Behind the drum of a rice mixer, a beam, two arm roots and a slotted disc turn with it. A light ring is to go round them as a guard and let the spent cooling air escape. It turns too, at 10 rpm. Design it as two equal halves, one above and one below; 1,000 halves a year.

Zero is the drum's axis, at the housing's front face.
- Arms: outer faces 219 mm to each side; at their roots these reach from 66 mm above the axis to 62 mm below it. They have M3 threads 28 mm ahead of zero, at 10 and 28 mm above and below the axis.
- Disc: radius 195 mm, 48 to 50 mm ahead.
- Light beams to two sensors: 211 mm to each side, both 56 mm up. They are read when the drum stands upright; keep 6 mm round them free then.
- Drum: starts 88 mm ahead.
- Nothing may pass a radius of 240 mm.

The air enters through about 1,100 mm²; the ring mustn't throttle it. Its air openings mustn't admit a 12 mm test finger. Vinegar vapour and daily wiping are normal.

The load is only the ring's own weight, so a 3 mm strip of polypropylene will do. It stands vinegar and wiping. The slots are cut by laser while the strip is flat, and it is then bent hot over a form, which is far cheaper than a mould for a part this size.

The strip is 72 mm wide and lies 5 to 77 mm ahead of the housing, 11 mm short of the drum. Its crown has a radius of 208 mm and passes the disc by 10 mm.

A plain circle of that size would cut through the arms. So each end steps out to an ear that starts on the arm's outer face and reaches 80 mm above or below the axis, round the arm's root and, on the upper half, the light beam. Its corner stays within a radius of 233 mm.

Seventeen slots of 11 × 50 mm, 7.5° apart, give about 9,100 mm² in each half, eight times the inlet. At 11 mm they stop the test finger. Each end has two 3.4 mm holes for M3 screws, and the halves meet with a 1 mm gap.

The part in CadQuery (millimetres):

```python
"""Ring half."""

import math
import cadquery as cq

CLEAR = {3: 3.4, 4: 4.5, 5: 5.5, 6: 6.6, 8: 9.0}
BEAM_Y = -28
ARM_X = 219
RING_R, RING_T, RING_REAR, RING_W, EAR_Z, EAR_R = 208, 3, -5, 72, 80, 12
SLOT_W, SLOT_L, SLOT_Y, SLOT_STEP, SLOT_COUNT = 11, 50, -45, 7.5, 17
RING_SCREW_ZS = (10, 28)  # the ring's two halves meet on the arms

RING_SLOTS = [(k - SLOT_COUNT // 2) * SLOT_STEP for k in range(SLOT_COUNT)]


def ring_body(inset):
    """The solid block under the ring's outer face, moved inward by inset."""
    x, blend = ARM_X + RING_T, 10
    centre = (math.sqrt((RING_R + blend) ** 2 - (EAR_Z + blend) ** 2), EAR_Z + blend)
    angle = math.atan2(centre[1], centre[0])
    arm, ear, top = x - inset, x - EAR_R, EAR_Z - inset
    u, v = (RING_R - inset) * math.cos(angle), (RING_R - inset) * math.sin(angle)
    return (
        cq.Workplane("XZ", origin=(0, RING_REAR, 0))
        .moveTo(arm, 0.5)
        .lineTo(arm, EAR_Z - EAR_R)
        .tangentArcPoint((ear, top), relative=False)
        .lineTo(centre[0], top)
        .tangentArcPoint((u, v), relative=False)
        .tangentArcPoint((-u, v), relative=False)
        .tangentArcPoint((-centre[0], top), relative=False)
        .lineTo(-ear, top)
        .tangentArcPoint((-arm, EAR_Z - EAR_R), relative=False)
        .lineTo(-arm, 0.5)
        .close()
        .extrude(RING_W)
    )


def ring_blank():
    """One strip, bent hot: up an arm, in over the ear, round the crown and down again."""
    screws = (
        cq.Workplane("YZ")
        .pushPoints([(BEAM_Y, z) for z in RING_SCREW_ZS])
        .circle(CLEAR[3] / 2)
        .extrude(ARM_X + 2 * RING_T, both=True)
    )
    return ring_body(0).cut(ring_body(RING_T)).cut(screws)


slot = (
    cq.Workplane("XY", origin=(0, SLOT_Y, RING_R - 2 * RING_T))
    .rect(SLOT_W, SLOT_L)
    .extrude(2 * RING_T + 1)
    .edges("|Z")
    .fillet(4)
)

ring = ring_blank()
for angle in RING_SLOTS:
    ring = ring.cut(slot.rotate((0, 0, 0), (0, 1, 0), angle))

result = ring
```
